A touch arm at the nose of a 0.6 kg robot car works a switch when the car meets a wall at 0.35 m/s. Each car has a left and a mirrored right set: 1,000 arms a year. Datum: the pivot axis, at the arm's mid-height.

- Pivot: shaft 4.7 mm, on a 5.8 mm shoulder 3.1 mm below datum.
- Switch roller: 4.8 mm across, 3.2 wide, 1.2 above datum. It moves from 14.9 ahead, 27.0 outward to 10.7 ahead, 25.5 outward, against 0.5 N. It must go no further.
- Deck edge: 3.5 ahead, from 4.4 to 6.4 above datum. It may take the blow, about 110 N.
- A 5 mm spacer, 7 behind the pivot, can limit forward swing.
- Fully pressed, the arm still reaches 25 mm ahead of the deck edge, and 45 mm outward.
- Under 1 N at its foremost point trips the switch.
- Pupils fix construction parts with 4.8 mm pins at 8 mm pitch.

The pin holes, ramp and stops make a shape that suits moulding in ABS. It is symmetrical about mid-height, so turned over it serves the other side and one two-plate mould is enough.

The arm is a beam 7.4 mm wide and 7.8 mm high, with 4.9 mm holes at 8 mm pitch. The long leg is 48 mm and lies 45° outward; the 16 mm short leg turns a further 53° and widens the reach.

A ramp at 35° pushes the roller the way its lever moves, and 0.55 N at the elbow trips the switch. After 8.5° a block meets the deck's edge. It is 12.8 mm tall, so it covers the edge either way up. About 4 x 2 mm touches, which gives 14 MPa at 110 N. A heel 3.9 mm wide meets the spacer after 5.5° of forward swing.

Pockets leave a 1.2 mm web between the holes, to avoid thick sections, and the walls have 0.6° of draft.

The model, in CadQuery:

```python
"""Feeler. A bent construction beam; the origin is its pivot, and it is turned over for the right side."""

import math
import cadquery as cq

BEAM_PITCH, BEAM_HOLE = 8, 4.8  # construction beams and bricks
DECK_Z = 50
DECK_NOSE = -135
DECK_CORNER = 1
NOSE_POST = (-124.5, 8)
LEVER_HINGE = (-7.8, 7.3)
ROLLER_AT = (6.5, 14.9)
ROLLER_D = 4.8
SWITCH_INSET = 3.5
NOSE_SWITCH_Y = 41.5
NOSE_SWITCH_X = DECK_NOSE + SWITCH_INSET
BEAM_W, BEAM_H, BEAM_BORE, BEAM_SINK_D, BEAM_SINK = 7.4, 7.8, 4.9, 6.1, 0.8
LONG_LEG, SHORT_LEG, ELBOW = 6, 2, 53  # pitches, pitches, degrees
CROSS_W, DIMPLE_W, DIMPLE_R, BEAM_WEB, DRAFT = 1.85, 5.2, 3.6, 1.2, 0.6
PIVOT = (-131.5, 8)
FEELER_Z = 43.6
FEELER_SWEEP = 45
HEEL_L = 6
HEEL_H = 6.4
HEEL_GAP = 0.5
STOP_D = 5
STOP_ARM = NOSE_POST[0] - PIVOT[0]
HEEL_W = 2 * (STOP_ARM * math.sin(math.radians(FEELER_SWEEP)) - HEEL_GAP) - STOP_D
RAMP, RAMP_OVER = 35, 1  # its slope, and how far it runs on past the roller
LEVER_PRESSED = 16
BUFFER_ARM, BUFFER_L, BUFFER_W, BUFFER_CORE, BUFFER_CORNER = 21, 5, 4, 1.8, 0.5
BUFFER_H = 2 * (DECK_Z - FEELER_Z)


def turn(vector, angle):
    """The vector turned about Z by that angle in degrees."""
    c, s = math.cos(math.radians(angle)), math.sin(math.radians(angle))
    return cq.Vector(vector.x * c - vector.y * s, vector.x * s + vector.y * c, 0)


def nose_roller(pressed):
    """The roller's axis, ahead of the feeler's pivot and aside of it, with the lever pressed by that angle."""
    hinge = cq.Vector(*LEVER_HINGE)
    roller = hinge + turn(cq.Vector(*ROLLER_AT) - hinge, -pressed)
    return cq.Vector(PIVOT[0] - NOSE_SWITCH_X + roller.y, NOSE_SWITCH_Y - roller.x - PIVOT[1], 0)


RAMP_OFFSET, ROLLER_IN = turn(nose_roller(0), -FEELER_SWEEP - RAMP).y, nose_roller(LEVER_PRESSED)
FEELER_TRAVEL = math.degrees(math.atan2(ROLLER_IN.y, ROLLER_IN.x) - math.asin(RAMP_OFFSET / ROLLER_IN.Length)) - FEELER_SWEEP - RAMP


def triangle(left, right, root, peak, corner):
    """A triangle that stands on the beam, with its peak rounded."""
    points = [(left, root), (right, root), (peak.x, peak.y), (left, root)]
    return cq.Sketch().polygon(points).vertices(">Y").fillet(corner)


def feeler_ramp():
    """The ramp under the roller, and its core."""
    touch = turn(nose_roller(0), -FEELER_SWEEP) + turn(cq.Vector(0, -ROLLER_D / 2, 0), RAMP)
    peak, root = touch + turn(cq.Vector(RAMP_OVER + DECK_CORNER, 0, 0), RAMP), BEAM_SINK_D / 2
    run = (peak.y - root) / math.tan(math.radians(RAMP))
    ramp = triangle(peak.x - run, peak.x + run / 2, root, peak, DECK_CORNER)
    return ramp, (peak.x - DECK_CORNER / 2, BEAM_W / 2 + BEAM_WEB)


def feeler_buffer():
    """The block that lies flat on the deck's edge at the end of the travel, its middle, and the gusset that carries it."""
    stopped = FEELER_SWEEP + FEELER_TRAVEL
    corner = cq.Vector(PIVOT[0] - DECK_NOSE, BUFFER_ARM, 0)
    peak, root, slope = turn(corner, -stopped), BEAM_SINK_D / 2, math.tan(math.radians(stopped))
    gusset = triangle(peak.x - (peak.y - root) * slope, peak.x + (peak.y - root) / slope, root, peak, BUFFER_CORNER)
    middle = cq.Plane(
        origin=turn(corner + cq.Vector(BUFFER_W / 2, -BUFFER_L / 2, 0), -stopped),
        xDir=turn(cq.Vector(1, 0, 0), -stopped),
        normal=(0, 0, 1),
    )
    block = cq.Sketch().rect(BUFFER_W, BUFFER_L).vertices().fillet(BUFFER_CORNER)
    return block, middle, gusset


elbow = cq.Plane(origin=(LONG_LEG * BEAM_PITCH, 0, 0), xDir=turn(cq.Vector(1, 0, 0), ELBOW), normal=(0, 0, 1))
holes = [(k * BEAM_PITCH, 0) for k in range(LONG_LEG + 1)]
holes += [elbow.toWorldCoords((k * BEAM_PITCH, 0)).toTuple()[:2] for k in range(1, SHORT_LEG)]
between = [((k + 0.5) * BEAM_PITCH, 0) for k in range(LONG_LEG)]
between_short = [((k + 0.5) * BEAM_PITCH, 0) for k in range(SHORT_LEG - 1)]
(ramp, ramp_core), (buffer, buffer_middle, gusset) = feeler_ramp(), feeler_buffer()
buffer_core = (buffer_middle.origin.x, buffer_middle.origin.y)

# the upper half: both legs, the heel, the ramp and the buffer on its gusset
long_leg = (
    cq.Workplane("XY")
    .pushPoints([(LONG_LEG * BEAM_PITCH / 2, 0)])
    .slot2D(LONG_LEG * BEAM_PITCH + BEAM_W, BEAM_W)
    .extrude(BEAM_H / 2, taper=DRAFT)
)
short_leg = (
    cq.Workplane(elbow)
    .pushPoints([(SHORT_LEG * BEAM_PITCH / 2, 0)])
    .slot2D(SHORT_LEG * BEAM_PITCH + BEAM_W, BEAM_W)
    .extrude(BEAM_H / 2, taper=DRAFT)
)
heel = (
    cq.Workplane("XY")
    .pushPoints([(-HEEL_L / 2, 0)])
    .slot2D(HEEL_L + HEEL_W, HEEL_W)
    .extrude(HEEL_H / 2, taper=DRAFT)
)
feeler = (
    long_leg.union(short_leg)
    .union(heel)
    .union(cq.Workplane("XY").placeSketch(ramp).extrude(HEEL_H / 2, taper=DRAFT))
    .union(cq.Workplane("XY").placeSketch(gusset).extrude(BEAM_H / 2, taper=DRAFT))
    .union(cq.Workplane(buffer_middle).placeSketch(buffer).extrude(BUFFER_H / 2, taper=DRAFT))
)

# dimples between the holes, down to the web
top = cq.Workplane("XY", origin=(0, 0, BEAM_H / 2))
elbow_top = cq.Workplane(elbow).workplane(offset=BEAM_H / 2)
dimple_depth = (BEAM_H - BEAM_WEB) / 2
dimples = (
    top.pushPoints(between)
    .rect(BEAM_PITCH - 2, DIMPLE_W)
    .extrude(-dimple_depth, taper=DRAFT)
    .union(elbow_top.pushPoints(between_short).rect(BEAM_PITCH - 2, DIMPLE_W).extrude(-dimple_depth, taper=DRAFT))
    .cut(top.pushPoints(holes).circle(DIMPLE_R).extrude(-dimple_depth, taper=-DRAFT, combine=False))
)
feeler = feeler.cut(dimples)

# holes and their sinks
feeler = feeler.cut(
    top.pushPoints(holes).circle(BEAM_SINK_D / 2).extrude(-BEAM_SINK, taper=2 * DRAFT)
).cut(
    cq.Workplane("XY").pushPoints(holes).circle(BEAM_BORE / 2).extrude(BEAM_H / 2, taper=-DRAFT)
)

# cores the heel out
feeler = feeler.cut(
    cq.Workplane("XY").pushPoints([(-HEEL_L, 0)]).circle(HEEL_W / 4).extrude(BEAM_H / 2, taper=-DRAFT)
)

# the cross hole at the end of the short leg, widest at the top
flare = BEAM_H * math.tan(math.radians(DRAFT))
for length, width in ((BEAM_HOLE, CROSS_W), (CROSS_W, BEAM_HOLE)):
    feeler = feeler.cut(
        elbow_top.pushPoints([(SHORT_LEG * BEAM_PITCH, 0)])
        .rect(length + flare, width + flare)
        .extrude(-BEAM_H / 2, taper=DRAFT)
    )

# cores of the buffer and the ramp
feeler = feeler.cut(
    cq.Workplane("XY")
    .pushPoints([buffer_core, ramp_core])
    .circle(BUFFER_CORE / 2)
    .extrude(BUFFER_H / 2, taper=-DRAFT)
)

result = feeler.mirror("XY", union=True)
```
